- The part that grips: it seals on smooth, slightly oily sheet, and vacuum inside it lifts the sheet.
- Mount, from the datum face at 0: a flat metal face 13 mm across; a stem of 7 mm diameter up to 4.2 mm; a head of 9.5 mm, straight to 4.5 mm, then a cone at 35 degrees to the axis, down to 6.4 mm diameter at 6.7 mm. A 3 mm air hole runs through the middle.
- It is pushed on over the head, must seal on the stem and stay on at 47 N.
- Lip 30 mm across, at most 25 mm above the datum. Neighbouring cups stand on 40 mm centres.
- Hold 33.8 N at -0.7 bar; no collapse at -0.95 bar.
- Compress by 12 mm with 30 N at most, spring back, and seal on faces 10 degrees out of square.
- The sheet must never touch the metal head, and air must still flow at full compression.
- +5 to +50 °C. 50,000 a year.

Oil points to nitrile; I take 60 Shore A and mould the cup in one piece. Two slides form the outside, and the core strips through the 18 mm waist with 39% stretch.

- One crest and one waist put the lip at 22.3 mm. The fold closes, then the 45 degree rear cone rolls back round the neck, for 13.9 mm in all.
- The rear cone is 2.2 mm thick against caving in at deep vacuum, the front cone 1.6 mm to fold easily. Push force and collapse need a test.
- The lip thins to 0.6 mm at its edge, with a flat land and a 25 degree cone behind it. Counting on a 25 mm circle, it holds 34 N at -0.7 bar on dry sheet; oil may take that below 33.8 N, so it needs a test.
- Six 1 mm studs, lifted 0.4 mm as the cone rolls, stop the sheet 1.7 mm above the head and leave gaps for air.
- The neck's bore is 6.5 mm, tight on the stem, and 3.9 mm long, so it snaps behind the head.

The part in CadQuery (millimetres):

```python
"""Bellows cup, lip upward. z = 0 is the tip of the mount's thread; the datum face, the top of the mount's hexagon, is at z = 12."""

import cadquery as cq
from math import cos, radians, tan

LENGTH = 34.3  # thread's tip to lip
STROKE = 13.9  # of the lip, until the workpiece meets the studs
HEX_FLATS = 13  # for a 13 mm spanner, ISO 272
HEX_TOP = 12
STEM_D = 7
STEM_LENGTH = 4.2
HEAD_D = 9.5  # the wetted neck goes over it with 30 N, and stays on to twice the holding force
HEAD_ANGLE = 35  # lead-in cone, to the axis; its tip is smaller than the neck's bore
STEM_TOP = HEX_TOP + STEM_LENGTH
LIP_D = 30
LIP_EDGE = 0.6
LIP_LAND = 0.6
LIP_STEP = 0.25
LIP_STEP_R = 0.2
LIP_ANGLE = 25  # sealing cone, to the lip's plane
LIP_BACK_ANGLE = 36  # the lip thickens toward the waist, so that the load does not draw its rim inward
WAIST_R = 1.4  # round the 18 mm opening
WAIST_GROOVE_R = 0.6
CREST_D = 30
CREST_Z = 24.9
CREST_BAND = 1.1
CREST_R = 0.8
CREST_GROOVE_R = 1.2
FRONT_CONE_ANGLE = 50
REAR_CONE_ANGLE = 45
FOLD_WALL = 1.6  # of the front cone
REAR_WALL = 2.2  # keeps the rear cone from caving in under the holding force, at full vacuum and in the softest rubber
NECK_D = 12
NECK_R = 1
FOOT_D = HEX_FLATS
FOOT_R = 0.45
FOOT_EDGE = 0.1  # in place of a feather edge
NECK_BORE_D = STEM_D - 0.5  # unstretched: tight on the stem, where it seals
NECK_PLAY = 0.3  # the bore is shorter than the stem, so that its shoulder snaps freely behind the head
NECK_LEAD_IN = 0.5
RECESS_D = HEAD_D + 0.2  # room for the fitting's head
RECESS_Z = STEM_TOP - NECK_PLAY
RECESS_HEIGHT = 0.7  # above this the recess narrows along the head's cone
MOUTH_D = 7  # the floor closes in over the head's cone, and carries the studs there
FLOOR_Z = 19  # the thick root lets the rear cone roll back without snapping through
FLOOR_R = 2  # the rear cone rolls over it
STUDS = 6
STUD_CIRCLE_D = 9.6  # over the neck's wall and inside the rolling root, so that their load goes straight to the hexagon
STUD_D = 2.4
STUD_DRAFT = 5
STUD_R = 0.5
STUD_RISE = 0.4  # the floor's inner edge lifts the studs as the rear cone rolls back
STUD_TOP = LENGTH - STROKE - STUD_RISE


def meet(a, a_angle, b, b_angle):
    """Where the line through a at a_angle crosses the line through b at b_angle, as (r, z)."""
    a_slope, b_slope = tan(radians(a_angle)), tan(radians(b_angle))
    r = (b[1] - a[1] + a_slope * a[0] - b_slope * b[0]) / (a_slope - b_slope)
    return r, a[1] + a_slope * (r - a[0])


def cup_section():
    """The cup's half section as (r, z, corner radius): up the outside from the foot, and down the inside."""
    crest_low = (CREST_D / 2, CREST_Z - CREST_BAND / 2)
    crest_high = (CREST_D / 2, CREST_Z + CREST_BAND / 2)
    front_inside = (CREST_D / 2, crest_high[1] - FOLD_WALL / cos(radians(FRONT_CONE_ANGLE)))
    rear_inside = (CREST_D / 2, crest_low[1] + REAR_WALL / cos(radians(REAR_CONE_ANGLE)))
    crest_inside = meet(front_inside, -FRONT_CONE_ANGLE, rear_inside, REAR_CONE_ANGLE)
    neck_top = crest_low[1] - (CREST_D - NECK_D) / 2 * tan(radians(REAR_CONE_ANGLE))
    lip_edge = (LIP_D / 2, LENGTH - LIP_EDGE)
    lip_step = (LIP_D / 2 - LIP_LAND, LENGTH - LIP_STEP)
    recess_top = (RECESS_D / 2, RECESS_Z + RECESS_HEIGHT)
    return [
        (NECK_BORE_D / 2 + NECK_LEAD_IN, HEX_TOP, 0),
        (FOOT_D / 2, HEX_TOP, 0),
        (FOOT_D / 2, HEX_TOP + FOOT_EDGE, 0),
        (NECK_D / 2, HEX_TOP + FOOT_EDGE, FOOT_R),
        (NECK_D / 2, neck_top, NECK_R),
        (*crest_low, CREST_R),
        (*crest_high, CREST_R),
        (*meet(crest_high, -FRONT_CONE_ANGLE, lip_edge, LIP_BACK_ANGLE), WAIST_GROOVE_R),
        (*lip_edge, 0),
        (LIP_D / 2, LENGTH, 0),
        (lip_step[0], LENGTH, 0),
        (*lip_step, LIP_STEP_R),
        (*meet(lip_step, LIP_ANGLE, crest_inside, -FRONT_CONE_ANGLE), WAIST_R),
        (*crest_inside, CREST_GROOVE_R),
        (*meet(crest_inside, REAR_CONE_ANGLE, (0, FLOOR_Z), 0), FLOOR_R),
        (MOUTH_D / 2, FLOOR_Z, 0),
        (MOUTH_D / 2, recess_top[1] + (RECESS_D - MOUTH_D) / 2 / tan(radians(HEAD_ANGLE)), 0),
        (*recess_top, 0),
        (RECESS_D / 2, RECESS_Z, 0),
        (NECK_BORE_D / 2, RECESS_Z, 0),
        (NECK_BORE_D / 2, HEX_TOP + NECK_LEAD_IN, 0),
    ]


section = cup_section()

# Neck, rear cone, crest, front cone, waist and lip
points = [(r, z) for r, z, _ in section]
wall = cq.Sketch().polygon(points + points[:1])
for r, z, radius in section:
    if radius:
        wall = wall.vertices(cq.selectors.NearestToPointSelector((r, z, 0))).fillet(radius).reset()
cup = cq.Workplane("XZ").placeSketch(wall).revolve(360, (0, 0, 0), (0, 1, 0))

# Studs end the stroke, keep the workpiece off the fitting and leave the air's way open
studs = (
    cq.Workplane("XY", origin=(0, 0, FLOOR_Z))
    .polarArray(STUD_CIRCLE_D / 2, 0, 360, STUDS)
    .circle(STUD_D / 2)
    .extrude(STUD_TOP - FLOOR_Z, taper=STUD_DRAFT)
    .faces(">Z")
    .edges()
    .fillet(STUD_R)
)

result = cup.union(studs)
```
